- Lever that turns a folding hook's shaft from an air cylinder, through 119 degrees and back, 45 times a minute.
- Datum: the shaft's axis. The shaft is 16 mm, ground, and 12 mm of it is left for the lever, ending flush.
- The shaft has a 4 mm cross hole, 6 mm from its end, square to the lever's direction.
- The cylinder's eye turns on a shoulder screw 29 mm from the shaft's axis. This has a 10 mm shoulder and an M8 thread 13 mm long.
- Cylinder force 270 N, so up to 7.8 N m, reversing.
- A fixed wall lies 2 mm behind the lever.
- Paper dust, no oil. 80 needed yearly.

Reversing torque would soon work a set screw loose, so a 4 mm spring pin goes through lever and shaft. At 7.8 N m each of its two shear planes carries 7,830/16 = 490 N.

The lever is 12 mm plate, which fills the shaft end that is left for it. That thickness also gives the shoulder screw's M8 thread one and a half diameters, and puts 4 mm of metal on each side of the cross hole. It is 32 mm wide around the shaft, so there is 8 mm of wall beside the bore and a 32 mm pin ends flush. Toward the eye it tapers to 18 mm, with 6 mm left beyond the thread.

The outline is laser cut from 304 stainless, with 6 mm corner radii. The bore and pin hole are then reamed in a jig, since both must fit closely. The bore has a 0.5 mm lead-in.

CAD program (FreeCAD, mm):

```python
"""Crank."""

import FreeCAD as App
import Part
from FreeCAD import Vector

Y = Vector(0, 1, 0)
Z = Vector(0, 0, 1)
LEAD_IN = 0.5
TUCK_SHAFT = 16
CRANK = 29
CRANK_THICK = 12


def holes(body, d, points, way=Z, depth=None):
    """Holes from these points along way, right through if no depth is given."""
    for p in points:
        start = Vector(*p) - way * (0 if depth else 300)
        body = body.cut(Part.makeCylinder(d / 2, depth or 600, start, way))
    return body


def seats(body, d, points, way, depth):
    """H7 holes from these points along way, each with a lead-in at its mouth."""
    body = holes(body, d, points, way, depth)
    for p in points:
        body = body.cut(Part.makeCone(d / 2 + LEAD_IN, d / 2, LEAD_IN, Vector(*p), way))
    return body


CROSS_PIN = 4

points = [(-16, -16), (12, -16), (CRANK + 10, -9), (CRANK + 10, 9), (12, 16), (-16, 16)]
outline = Part.makePolygon([Vector(x, y, 0) for x, y in points + points[:1]])
crank = Part.Face(outline).extrude(Z * CRANK_THICK)
corners = [e for e in crank.Edges if abs(e.BoundBox.ZLength - CRANK_THICK) < 0.01]
crank = crank.makeFillet(6, corners)
crank = seats(crank, TUCK_SHAFT, [(0, 0, 0)], Z, CRANK_THICK)
crank = holes(crank, 8, [(CRANK, 0, 0)])
crank = holes(crank, CROSS_PIN, [(0, 0, CRANK_THICK / 2)], Y)  # H7

result = crank.removeSplitter()
Part.show(result)
```
